- What it does: closes the front of a wheeled medical cabinet and lets cooling air in low down, but no finger.
- Datum: floor z = 0; x forward and y across from the arm's axis.
- Side panels meet this one at x = 308, at y = ±204.5 at z = 78, leaning in 0.6° with height. They arrive at 15.6° to the x axis.
- The top cover's edge falls from z = 790 at x = 308 to z = 760 at its nose, x = 420.
- A steel lip on the base plate closes the foot: 252 mm wide, up to z = 134 in the middle. It stays in view.
- Two handle posts, 25.4 wide and 19 high, come through at y = ±91.8, z = 704. The handle's inner face is at x = 458; fingers need 30 mm behind it.
- Shelf edges inside, at z = 370 and 620, offer fixing points. No screw may show.
- Load: leaning hands, disinfectant.
- Volume: 150 a year.

At about 710 mm high and 409 mm wide, an injection mould would be large for 150 panels a year. An ABS V0 sheet, formed on a one-sided tool and trimmed by router, needs far less tooling. The sheet must start at about 5 mm to leave the 3 mm wall: the bow is about 540 mm round on a base of 409 mm, which alone thins it by a quarter, and the tool's ends draw it further.

Forming wants an even wall and open sides. The panel is one smooth bow, 129 mm deep at the foot. Its edges leave the seam at 15.6°, in line with the side panels, and that angle also frees it from the tool. The inside stays plain, so fixing posts can be cemented on and no screw shows. At z = 704 the bow's nose is at x = 424, which leaves 34 mm for fingers.

The router cuts the rest. The upper edge follows the top cover, and an arch that rises to z = 143 clears the steel lip. Two windows of 27 × 20.6 mm leave 0.8 mm round the handle posts. Air enters through 32 three-armed stars, eight across and four high, whose 2.4 mm slots stop a finger.

The part in CadQuery (millimetres):

```python
"""Front panel."""

import math
import cadquery as cq

SKIN = 3  # formed ABS
PANEL_GAP = 0.8
HEM_Z = 78  # lower edge of the white panels
RIM_X, RIM_Z, RIM_SLOPE = -90, 897, 15  # the panels' upper edge falls from here toward the front
SEAM_X, SEAM_Y, SEAM_LEAN, FACET = 308, 204.5, 0.6, 15.6  # between side and front panel; y at the hem; angles
FRONT_TIP = [(78, 437), (440, 433), (802, 419)]  # z, x
FRONT_PLAN = [(0, 1), (0.39, 0.915), (0.72, 0.755), (0.93, 0.48), (1, 0)]  # shares of depth and half width
ARCH = [(0, 143), (60, 139), (110, 126), (145, 104), (168, HEM_Z - 2)]  # y, z of the front panel's lower edge
STAR_ARM, STAR_W = 7, 2.4
FRONT_VENT_Z, FRONT_VENT_PITCH, FRONT_VENTS = 226, (19.4, 20.4), (8, 4)
HANDLE_X = 464
HANDLE_Z = 704
HANDLE = (12.7, 31.75)
HANDLE_BOW, HANDLE_FLAT, HANDLE_CORNER, HANDLE_TAIL = (450, 10), 30, (125, 68), 40  # radius and angle; lengths
HANDLE_POST = (25.4, 19.05)


def sin(angle):
    return math.sin(math.radians(angle))


def cos(angle):
    return math.cos(math.radians(angle))


def tan(angle):
    return math.tan(math.radians(angle))


def polar(radius, angle, z=0.0):
    return cq.Vector(radius * cos(angle), radius * sin(angle), z)


def mirrored(point):
    return cq.Vector(point.x, -point.y, point.z)


def rim_z(x):
    return RIM_Z - (x - RIM_X) * tan(RIM_SLOPE)


def facet_y(x, z):
    return SEAM_Y - (z - HEM_Z) * tan(SEAM_LEAN) + (SEAM_X - x) * tan(FACET)


def front_vents():
    return [((k - (FRONT_VENTS[0] - 1) / 2) * FRONT_VENT_PITCH[0], FRONT_VENT_Z + row * FRONT_VENT_PITCH[1], -1 if k % 2 else 1) for k in range(FRONT_VENTS[0]) for row in range(FRONT_VENTS[1])]


def stars(x, depth, vents):
    notch = STAR_W / 2 / sin(60)  # where neighbouring arms meet
    start = polar(notch, 30)
    star = cq.Workplane("YZ", origin=(x, 0, 0)).moveTo(start.x, start.y)
    for angle in (90, 210, 330):
        tip, side = polar(STAR_ARM, angle), polar(STAR_W / 2, angle + 90)
        right, end, left = tip - side, tip + polar(STAR_W / 2, angle), tip + side
        corner = polar(notch, angle + 60)
        star = (
            star.lineTo(right.x, right.y)
            .threePointArc((end.x, end.y), (left.x, left.y))
            .lineTo(corner.x, corner.y)
        )
    solid = star.close().extrude(depth).val()
    return cq.Compound.makeCompound([solid.moved(cq.Location((0, u, v), (1, 0, 0), 90 - 90 * way)) for u, v, way in vents])


def front_tip(z):
    return sum(x * math.prod((z - w) / (v - w) for w, _ in FRONT_TIP if w != v) for v, x in FRONT_TIP)


def bow(half, heading, steps, inset):
    """Even points along a level, symmetric bow from its left end round to its right one."""
    curve = cq.Edge.makeSpline(half, tangents=[polar(1, heading), cq.Vector(0, -1, 0)], scale=False)
    points = [curve.positionAt(k / steps) + curve.tangentAt(k / steps).cross(cq.Vector(0, 0, inset)) for k in range(steps + 1)]
    return points + [mirrored(p) for p in points[-2::-1]]


def front_curve(z, wall=0.0):
    return bow([cq.Vector(SEAM_X + (front_tip(z) - SEAM_X) * a, facet_y(SEAM_X, z) * b, z) for a, b in FRONT_PLAN], -FACET, 12, wall)


def front_body(wall=0.0):
    def section(z):
        points = front_curve(z, wall)
        left, right = points[0] - polar(30 + wall, -FACET), points[-1] - polar(30 + wall, FACET)
        return cq.Wire.assembleEdges([cq.Edge.makeSpline([left, *points, right]), cq.Edge.makeLine(right, left)])
    return cq.Solid.makeLoft([section(z) for z in (HEM_Z - 20 - wall, FRONT_TIP[1][0], FRONT_TIP[2][0] + 20 + wall)])


def front_outline():
    """The trim line, seen along x: the rim above and the arch below."""
    top = []
    for k in range(0, 25, 2):
        point = cq.Vector(SEAM_X, 0, 0)
        for _ in range(4):
            point = front_curve(rim_z(point.x))[k]
        top.append((point.y, point.z))
    arch = [*((-y, z) for y, z in ARCH[:0:-1]), *ARCH]
    wide = SEAM_Y + 10
    (left_y, left_z), (right_y, right_z) = top[0], top[-1]
    return (
        cq.Workplane("YZ", origin=(SEAM_X + PANEL_GAP / 2, 0, 0))
        .spline(top)
        .lineTo(right_y - 3, right_z + 3)
        .lineTo(-wide, right_z + 3)
        .lineTo(-wide, arch[0][1])
        .lineTo(*arch[0])
        .spline(arch[1:], includeCurrent=True)
        .lineTo(wide, arch[-1][1])
        .lineTo(wide, left_z + 3)
        .lineTo(left_y + 3, left_z + 3)
        .close()
    )


def handle_path():
    """Points and headings along the handle's left half: middle, both ends of the flat, the corner's end, and the tip."""
    at, heading, stations = cq.Vector(HANDLE_X, 0, HANDLE_Z), 90, []
    for move in (HANDLE_BOW, HANDLE_FLAT, HANDLE_CORNER, HANDLE_TAIL):
        stations.append((at, heading))
        if isinstance(move, tuple):
            at, heading = at + polar(move[0], heading + 90) - polar(move[0], heading + 90 + move[1]), heading + move[1]
        else:
            at = at + polar(move, heading)
    return [*stations, (at, heading)]


HANDLE_SEAT = (handle_path()[1][0] + handle_path()[2][0]) * 0.5 - polar(HANDLE[0] / 2, HANDLE_BOW[1])  # where a post meets it
POST_WINDOW = (HANDLE_POST[0] + 1.6, HANDLE_POST[1] + 1.6, 3.3)

above_hem = cq.Workplane("XY", origin=(SEAM_X, 0, HEM_Z)).box(200, 500, 800, centered=(False, True, False))
windows = (
    cq.Workplane("YZ", origin=(380, 0, 0))
    .pushPoints([(s * HANDLE_SEAT.y, HANDLE_Z) for s in (1, -1)])
    .rect(POST_WINDOW[0], POST_WINDOW[1])
    .extrude(60)
    .edges("|X")
    .fillet(POST_WINDOW[2])
)

panel = (
    cq.Workplane(obj=front_body())
    .cut(cq.Workplane(obj=front_body(SKIN)))
    .intersect(front_outline().extrude(200))
    .intersect(above_hem)
    .cut(cq.Workplane(obj=stars(390, 60, front_vents())))
    .cut(windows)
)

result = panel
```
